- Round push key in the middle of a toy robot's control panel. It passes a child's press to a rubber dome.
- Datum: the key's axis, with z out of the panel.
- Panel frame: round window 12.6 mm across. Its face is at z = 1 and its back at z = -0.8.
- Rubber mat: dome top at z = -3.5, 4.4 mm across. The dome is 8 mm across at the mat's flat sheet, whose top is at z = -6.8.
- The contact closes after 1 mm of travel. Beyond about 1.3 mm the dome is crushed.
- Neighbouring keys' flanges start 8.1 mm from the axis.
- Children press hard and off centre. The key must not come out forwards.
- Indoor use; 100,000 a year.

The key must slide freely, stay in the panel and spare the dome. It is a moulded ABS cap, 12.2 mm across, which leaves 0.2 mm a side in the window. It stands 1 mm proud, so it is level with the frame when the contact closes.

A 13.8 mm flange behind the frame overlaps the window by 0.6 mm all round and keeps the key in. A 2.8 mm plunger in the middle meets the dome.

Two 1.6 mm legs, 5.9 mm either side of the axis, end at z = -5.5. They land on the mat's sheet after 1.3 mm, outside the dome, and take the rest of a hard press.

The cap is hollow, with a 1.5 mm top and 1.1 mm sides. Its top edge has a 0.3 mm chamfer.

The plunger as drawn is solid, and 2.9 mm thick where it joins the top. That is nearly twice the top's 1.5 mm, so it is likely to leave a sink mark in the middle of the face. Before the mould is made, the plunger must get a 1.2 mm hole up its middle, from its tip to the underside of the top at z = 0.5. That leaves it a wall of 0.8 to 0.9 mm, under 60% of the top's thickness.

CAD program (FreeCAD, mm):

```python
"""Centre key."""

import math
import FreeCAD as App
import Part
from FreeCAD import Vector

SIDES = (1, -1)
THIN = 1.5
DRAFT = 0.75
PANEL_FACE = 1
KEY_D, KEY_TOP, KEY_TRAVEL = 12.6, 2, 1
MAIN_BOARD_Z, MAT_TOP = -7.8, -3.5
KEY_LEG, KEY_OVERTRAVEL = 1.6, 0.3  # the legs land on the mat's sheet


def tan(degrees):
    return math.tan(math.radians(degrees))


def post(d, z0, z1, at=(0, 0), draft=DRAFT):
    """A boss or hole, d across at z0, which grows toward z1."""
    high = z1 - z0
    return Part.makeCone(d / 2, d / 2 + high * tan(draft), high, Vector(*at, z0))


def key_plug(grow, z0, z1):
    """A key's window in the frame, grown or shrunk."""
    return post(KEY_D + 2 * grow, z0, z1, draft=-DRAFT)


KEY_SEAT = PANEL_FACE - 1.8
MAT_SHEET = 1
KEY_FOOT = MAIN_BOARD_Z + MAT_SHEET + KEY_TRAVEL + KEY_OVERTRAVEL

round_key = KEY_D / 2 - 0.4
legs = [(s * round_key, 0) for s in SIDES]

cap = key_plug(-0.2, KEY_SEAT, KEY_TOP)
cap = cap.makeChamfer(0.3, [e for e in cap.Edges if e.CenterOfMass.z > KEY_TOP - 0.01])
cap = cap.fuse(key_plug(0.6, KEY_SEAT - 1, KEY_SEAT))  # the flange behind the frame
cap = cap.cut(key_plug(-1.3, KEY_SEAT - 1, KEY_TOP - THIN))
cap = cap.fuse(post(2.8, MAT_TOP, KEY_TOP - 1))  # the plunger
cap = cap.multiFuse([post(KEY_LEG, KEY_FOOT, KEY_SEAT - 0.8, at) for at in legs])

result = cap.removeSplitter()
Part.show(result)
```
